Closes the rear of a small electric motor and carries its rear bearing. Datum: the stator's rear face and the shaft's axis; depths run rearward.

- Stator: 56.4 mm square, its corners cut back to 18.8 mm from the axis to clear the M5 screws behind the motor's front flange; bore 32.1 mm. The bearing must be centred on this bore; the rotor's air gap is 0.05 mm.
- The rotor ends 1.7 mm inside the bore and can move 0.35 mm rearward, until the spring is flat.
- Bearing 22 x 7 mm, sliding, rear face at 7.3 deep. Behind it lie a shim, nominally 0.3 and picked from 0.1 to 1 to suit stator and rotor, and a spring, 0.6 high, pushing with 30 N. Radial load 45 N.
- Wiring fills a ring from radius 17.1 to an octagon of apothem 25.1, down to 7.7. A self-adhesive insulating film, 0.2 thick, goes on the cap's floor under it.
- Four M2.5 screws at (±16, ±25.5) reach 5.4 deep and pull 800 N each.
- A cable grommet leaves toward -x, axis 3.8 deep: neck 8.4 wide and 1.6 long, reaching 7.6 deep, then a collar 13 wide and up to 2.4 thick, reaching 8.7 deep.
- An assembly mandrel enters from behind on the axis.
- Overall depth up to 14 mm; 50,000 a year.

The air gap settles the main feature. A spigot of 32.08 mm, 0.8 high, enters the bore with 0.01 mm of radial play. It is turned in the same chucking as the 22.01 mm bearing pocket, so the two share an axis. The spigot stays 0.9 mm short of the rotor, or 0.7 mm with the thinnest shim, more than the rotor can move.

At this volume the body is die-cast in A380, 10 mm high, with 3° draft inside and 1.5° outside. The wiring room is 8 mm deep over a 2 mm floor. The pocket goes 8.2 deep for bearing, shim and spring.

The screws get M2.5 threads 7.2 deep, so their tips never bottom. The grommet's neck sits in a U-notch 8 mm wide, 0.2 tighter each side, and the stator closes the notch. A bay 15.4 wide behind the wall takes the collar, which catches on the wall. A 12 mm opening admits the mandrel.

The model, in CadQuery:

```python
"""Rear cap."""

import math
import cadquery as cq

FRAME = 56.4
CORNER_AT = 18.8  # from the axis to the walls of the corner reliefs
CORNER_HOLLOW_R = 5.5  # clears an M5 cap head or nut behind the flange
CORNER_LOBE_R = 2
REAR_CAP_H = 10
SHAFT_HOLE_D = 12
TIE_X, TIE_Y = 32, 51
TIE_D, TIE_PITCH = 2.5, 0.45
TAPPED_DEPTH, TAP_DRILL_DEPTH = 7.2, 8.3  # in the rear cap
STOCK = 0.4  # on faces that are turned
DRAFT_OUT, DRAFT_IN = 1.5, 3
EDGE_R = 1
FLOOR_R = 0.8
NOSE_R = 0.4  # left by the lathe tool in inside corners
LEAD_IN = 0.3
ROOM_APOTHEM = 25.7  # octagonal room for the coil ends
ROOM_CORNER_R = 3
REAR_FLOOR_T = 2
SPIGOT_H = 0.8  # enters the stator's bore
SPIGOT_RUN_OUT = 0.5
ROTOR_D = 32
AIR_GAP = 0.05
POLES = 8
BEARING_D, BEARING_W = 22, 7
POCKET_D = BEARING_D + 0.01  # H7
SPACER_L = 2
SHIM_T = 0.3
WAVE_FITTED_H = 0.6
ROTOR_END_GAP = 0.9  # to the rear spigot; 0.35 is left with the thinnest shim and the washer pushed flat
CABLE_Z = 6.2
NOTCH_W, NOTCH_Z, NOTCH_R = 8, 2.6, 1.5
BAY_AT, BAY_L, BAY_W, BAY_FLOOR_T = 27, 4, 15.4, 1.2  # takes the relief's collar behind the wall
RELIEF_GROOVE_W = 1.6
RELIEF_FOOT_T = 2.4
POLE_PITCH = 360 / POLES
HALF_POLE = math.radians(POLE_PITCH / 2)
BORE_D = ROTOR_D + 2 * AIR_GAP
SPIGOT_D = BORE_D - 0.02
ROTOR_Z = REAR_CAP_H + SPIGOT_H + ROTOR_END_GAP
REAR_BEARING_Z = ROTOR_Z - SPACER_L - BEARING_W
REAR_SEAT_Z = REAR_BEARING_Z - SHIM_T - WAVE_FITTED_H
RELIEF_END = RELIEF_GROOVE_W + RELIEF_FOOT_T
TIE_SPOTS = [(x * TIE_X / 2, y * TIE_Y / 2) for x, y in ((1, 1), (-1, 1), (-1, -1), (1, -1))]


def polar(r, angle):
    return r * math.cos(math.radians(angle)), r * math.sin(math.radians(angle))


def turned(point, angle):
    return polar(math.hypot(*point), math.degrees(math.atan2(point[1], point[0])) + angle)


def rise(run, angle):
    return run * math.tan(math.radians(angle))


def cone(bottom_r, top_r, height, z=0):
    return cq.Workplane(obj=cq.Solid.makeCone(bottom_r, top_r, height, cq.Vector(0, 0, z)))


def drafted_down(outline, z, depth, angle):
    """An outline, going down from z and narrowing by the draft angle. It is given as a function of its inset."""
    return (
        cq.Workplane("XY", origin=(0, 0, z - depth))
        .placeSketch(outline(rise(depth, angle)), outline(0).moved(cq.Location((0, 0, depth))))
        .loft(ruled=True)
    )


POLE_ANGLES = [POLE_PITCH * k for k in range(POLES)]


def rounded_outline(corners):
    points = [c[:2] for c in corners]
    outline = cq.Sketch().polygon(points + points[:1])
    for x, y, r in corners:
        if r:
            outline = outline.reset().vertices(cq.selectors.NearestToPointSelector((x, y, 0))).fillet(r)
    return outline.reset()


def body_outline(inset):
    """The square with its four corner reliefs."""
    side, wall = FRAME / 2 - inset, CORNER_AT - inset
    lobe_r, hollow_r = CORNER_LOBE_R - inset, CORNER_HOLLOW_R + inset
    quarter = [((side, wall), lobe_r), ((wall, wall), hollow_r), ((wall, side), lobe_r)]
    return rounded_outline([(*turned(p, 90 * k), r) for k in range(4) for p, r in quarter])


def room_outline(inset):
    apothem, r = ROOM_APOTHEM - inset, ROOM_CORNER_R - inset
    return rounded_outline([(*polar(apothem / math.cos(HALF_POLE), a + POLE_PITCH / 2), r) for a in POLE_ANGLES])


def bay_outline(inset):
    return (
        cq.Sketch()
        .push([(BAY_L / 2 - BAY_AT, 0)])
        .rect(BAY_L - 2 * inset, BAY_W - 2 * inset)
        .reset()
        .vertices()
        .fillet(NOTCH_R - inset)
        .reset()
    )


def bearing_boss(depth):
    """Raw boss, from the floor of a cap's room at z = 0 to the spigot's end, with stock to face that end."""
    height = depth + SPIGOT_H
    tip_r = SPIGOT_D / 2 + STOCK
    return cone(tip_r + rise(height, DRAFT_IN), tip_r - rise(STOCK, DRAFT_IN), height + STOCK)


def coil_room(depth):
    """The ring-shaped room round the boss. The stack's face is z = 0, and the room lies below it."""
    return (
        drafted_down(room_outline, STOCK, depth + STOCK, DRAFT_IN)
        .cut(bearing_boss(depth).translate((0, 0, -depth)))
        .faces("<Z")
        .edges()
        .fillet(FLOOR_R)
    )


def cored_pocket(depth):
    """Raw bearing pocket, below the stack's face at z = 0."""
    mouth_r = POCKET_D / 2 - STOCK + 0.1
    height = depth + SPIGOT_H
    return cone(mouth_r - rise(height, DRAFT_IN), mouth_r, height, STOCK - depth).faces("<Z").edges().fillet(FLOOR_R)


def seat_cuts(depth):
    """What is turned off a cap's inner side in one chucking: stack face at z = 0, spigot, and bearing pocket."""
    spigot, pocket, clear = SPIGOT_D / 2, POCKET_D / 2, SPIGOT_H + 2
    section = [(0, -depth, 0), (pocket, -depth, NOSE_R / 2), (pocket, SPIGOT_H - LEAD_IN, 0), (pocket + LEAD_IN, SPIGOT_H, 0),
               (spigot - LEAD_IN, SPIGOT_H, 0), (spigot, SPIGOT_H - LEAD_IN, 0), (spigot, -SPIGOT_RUN_OUT, NOSE_R),
               (spigot + 2, -SPIGOT_RUN_OUT, 0), (spigot + 2, 0, 0), (FRAME, 0, 0), (FRAME, clear, 0), (0, clear, 0)]
    return cq.Workplane("XZ").placeSketch(rounded_outline(section)).revolve(360, (0, 0, 0), (0, 1, 0))


def notch_section():
    """The U in the rear cap's wall that takes the strain relief, about the cable's axis."""
    floor, top = NOTCH_Z - CABLE_Z, REAR_CAP_H - CABLE_Z + STOCK
    half = [(NOTCH_W / 2 + rise(z, DRAFT_IN), z, r) for z, r in ((floor, NOTCH_R), (top, 0))]
    return rounded_outline(half + [(-y, z, r) for y, z, r in reversed(half)])


def collar_bay():
    """Pocket behind the notch, in which the relief's collar catches at both sides and below."""
    return (
        drafted_down(bay_outline, REAR_CAP_H + STOCK, REAR_CAP_H + STOCK - BAY_FLOOR_T, DRAFT_IN)
        .faces("<Z")
        .edges()
        .fillet(FLOOR_R)
    )


def rear_cap_outside():
    return (
        drafted_down(body_outline, REAR_CAP_H + STOCK, REAR_CAP_H + STOCK, DRAFT_OUT)
        .faces("<Z")
        .edges()
        .fillet(EDGE_R / 2)
    )


def rear_cap_casting():
    """The rear face is z = 0, and the dies part at the stack's face."""
    depth, raw_seat = REAR_CAP_H - REAR_FLOOR_T, REAR_SEAT_Z + STOCK
    # Opening behind the shaft, for the mandrel that guides the rotor in
    opening = cone(SHAFT_HOLE_D / 2, SHAFT_HOLE_D / 2 + rise(raw_seat, 2 * DRAFT_IN), raw_seat)
    notch = (
        cq.Workplane("YZ", origin=(-FRAME / 2 - 1, 0, CABLE_Z))
        .placeSketch(notch_section())
        .extrude(1 + RELIEF_END)
    )
    return (
        rear_cap_outside()
        .union(bearing_boss(depth).translate((0, 0, REAR_FLOOR_T)))
        .cut(coil_room(depth).translate((0, 0, REAR_CAP_H)))
        .cut(cored_pocket(REAR_CAP_H - REAR_SEAT_Z).translate((0, 0, REAR_CAP_H)))
        .cut(collar_bay())
        .cut(opening)
        .cut(notch)
    )


result = (
    rear_cap_casting()
    .cut(seat_cuts(REAR_CAP_H - REAR_SEAT_Z).translate((0, 0, REAR_CAP_H)))
    .copyWorkplane(cq.Workplane("XY", origin=(0, 0, REAR_CAP_H)))
    .pushPoints(TIE_SPOTS)
    .cskHole(TIE_D, TIE_D + 0.4, 90, TAPPED_DEPTH)
    .pushPoints(TIE_SPOTS)
    .hole(TIE_D - TIE_PITCH, TAP_DRILL_DEPTH)
)
```
